This piece joins a robot's forearm tube to the reducer that rolls it. Distances run forward from the reducer's output face.

- Output: twelve M4 threads on 57 mm, and a 4.2 mm clocking hole at radius 28.5 mm for a 4 × 10 mm pin.
- Crossed roller bearing 70 × 90 × 10 mm, sealed on both sides: its inner ring lies on the output face, has a width tolerance of 0/−0.01 mm and must be clamped without play. It wants a 76 mm shoulder.
- Fixed parts surround the piece with an 85 mm bore up to 12 mm.
- Forearm tube: face at 29 mm, flange 97 mm, spigot 66 mm and 4 mm long, twelve 5.5 mm holes on 85 mm, 4.2 mm clocking hole at radius 41 mm, in line with the other.
- Cable guard: tube 27.5 mm, put in from the front, flange 46 × 3 mm, three M3 screws on 37 mm.
- A 4 mm zeroing pin enters the rim radially at 20.75 mm, 90° clockwise from the clocking holes as seen from the front.

Loads: 98 N·m of torque, 360 N·m of tilt. Coolant splash. 500 a year.

All its seats are round and share one axis, so the hub is turned from 6061-T6 bar, light at the arm's outer end, and painted.

A journal of 69.98 mm slides into the bearing. The 76 mm shoulder stands 9.98 ± 0.01 mm from the rear face, so the twelve output screws nip the 10 mm ring by 0 to 0.03 mm before the hub seats. They pass through a web 12 mm thick.

The rim is 97 mm across, like the tube's flange. It begins at 12.5 mm, which leaves 0.5 mm to the fixed parts. In front, a 66 H7 bore, 17 mm deep, centres the tube's spigot and gives room for the screw heads and the guard's flange. Twelve M5 threads run right through the rim.

The web has a 28 mm bore for the guard. Reamed 4 mm holes take the pins for reducer and tube, so no press force reaches the reducer's bearing. A radial hole, 6 mm deep, takes the zeroing pin.

The model, in FreeCAD:

```python
"""J4 hub. z points forward from the rim's rear face, which lies 12.5 mm in front of the reducer's output face."""

import math
import FreeCAD as App
import Part
from FreeCAD import Vector

UP, FAR, FRONT = Vector(0, 0, 1), Vector(0, 1, 0), Vector(1, 0, 0)
LEAD = 0.5  # lead-in chamfer of seats and spigots
RING_PLAY = 0.02  # the journal slides into the bearing, so that nothing is pressed through its rollers
RING_NIP = 0.02  # off the room of a ring that is clamped between two pieces which also seat on each other
PITCH = {3: 0.5, 4: 0.7, 5: 0.8, 6: 1, 8: 1.25, 10: 1.5, 12: 1.75, 14: 2}
CLEAR = {3: 3.4, 4: 4.5, 5: 5.5, 6: 6.6, 8: 9, 10: 11, 14: 15.5}
POINT = 0.3  # height of a drill's point, in diameters
GAUGE_PIN = 4


def level(z, x=0, y=0):
    return App.Placement(Vector(x, y, z), App.Rotation())


def station(x, y=0, z=0):
    """A plane that faces along x; its own x and y are y and z."""
    return App.Placement(Vector(x, y, z), App.Rotation(FAR, UP, FRONT, "ZXY"))


def polar(radius, angle):
    return radius * math.cos(math.radians(angle)), radius * math.sin(math.radians(angle))


def circle_of(diameter, count, start=0):
    return [polar(diameter / 2, start + 360 * k / count) for k in range(count)]


def half_section(*steps):
    """Half the section of a round piece about Z, from (diameter, z) pairs."""
    points = [Vector(d / 2, 0, z) for d, z in steps]
    return Part.Face(Part.makePolygon(points + points[:1]))


def holes(plane, spots, d, depth, kind="drill"):
    """Like holes whose mouths lie on a plane that faces out of the metal.
    kind: drill (through), blind, tap (blind thread), thread (through), ream."""
    if kind in ("tap", "ream"):
        # Diameter and depth of the drill that goes first.
        if kind == "tap":
            core, drilled = round(d - PITCH[d] + 0.01, 1), depth + 3 * PITCH[d]
        else:
            core, drilled = d - 0.2, depth + 1.5
        floor = [(core, -depth), (core, -drilled), (0, -drilled - POINT * core)]
    elif kind == "blind":
        floor = [(0, -depth - POINT * d)]
    else:
        floor = [(0, -depth)]
    tool = half_section((0, 0), (d, 0), (d, -depth), *floor).revolve(Vector(0, 0, 0), UP, 360)
    return [tool.transformed((plane * level(0, x, y)).toMatrix()) for x, y in spots]


CENTRE = [(0, 0)]

J4_UNIT = {
    "out": (76, 21),  # diameter, face
    "out_pcd": 57,
    "out_count": 12,
}
J4_OUTPUT = circle_of(J4_UNIT["out_pcd"], J4_UNIT["out_count"], 180 / J4_UNIT["out_count"])
J4_DOWEL = [polar(28.5, 90)]
OUTPUT_PIN = (4, 10)
J4_SEAT_X = 117
HUB_FROM, HUB_TO, FLANGE_D = 150.5, 167, 97  # rear and front of the rim, from the elbow's axis like J4_SEAT_X; the rim's diameter
TUBE_SPIGOT = (66, 4)
TUBE_DOWEL = [polar(41, 90)]
ROOT_SCREWS = circle_of(85, 12, 180 / 12)
HUB_LENGTH, HUB_FACE = HUB_TO - HUB_FROM, J4_SEAT_X + J4_UNIT["out"][1] - HUB_FROM
J4_BEARING, J4_BEARING_SHOULDERS = (70, 90, 10), (76, 85)  # diameters of the shoulders at its inner and outer ring
HUB_WEB = (HUB_FACE, HUB_FACE + 12)  # it reaches back through that bearing to the reducer
GUARD_D = 27.5
GUARD_SCREWS = circle_of(37, 3)
HUB_DRILLING = [
    *holes(level(HUB_WEB[1]), J4_OUTPUT, CLEAR[4], HUB_WEB[1] - HUB_WEB[0]),
    *holes(level(HUB_WEB[1]), GUARD_SCREWS, 3, 8, "tap"),
    *holes(level(HUB_LENGTH), ROOT_SCREWS, 5, HUB_LENGTH, "thread"),
    *holes(level(HUB_LENGTH), TUBE_DOWEL, 4, 7, "ream"),
    *holes(level(HUB_WEB[1]), J4_DOWEL, OUTPUT_PIN[0], HUB_WEB[1] - HUB_WEB[0] + 0.5, "ream"),  # right through
]
HUB_ZERO = holes(station(FLANGE_D / 2, 0, HUB_LENGTH / 2), CENTRE, GAUGE_PIN, 6, "blind")


def ring_section(outside, bore):
    return half_section(*outside, *bore[::-1])


HUB_JOURNAL, HUB_SHOULDER = J4_BEARING[0] - RING_PLAY, HUB_FACE + J4_BEARING[2] - RING_NIP  # the hub's screws clamp the bearing's inner ring on the reducer's output
HUB_OUTSIDE = [(HUB_JOURNAL - 2 * LEAD, HUB_FACE), (HUB_JOURNAL, HUB_FACE + LEAD), (HUB_JOURNAL, HUB_SHOULDER), (J4_BEARING_SHOULDERS[0], HUB_SHOULDER), (J4_BEARING_SHOULDERS[0], 0),
               (FLANGE_D - 2 * LEAD, 0), (FLANGE_D, LEAD), (FLANGE_D, HUB_LENGTH - LEAD), (FLANGE_D - 2 * LEAD, HUB_LENGTH)]
HUB_INSIDE = [(GUARD_D + 0.5, HUB_WEB[0]), (GUARD_D + 0.5, HUB_WEB[1]), (TUBE_SPIGOT[0], HUB_WEB[1]), (TUBE_SPIGOT[0], HUB_LENGTH - LEAD), (TUBE_SPIGOT[0] + 2 * LEAD, HUB_LENGTH)]

hub = ring_section(HUB_OUTSIDE, HUB_INSIDE).revolve(Vector(0, 0, 0), UP, 360)
hub = hub.cut(HUB_DRILLING + HUB_ZERO)

result = hub
Part.show(result)
```
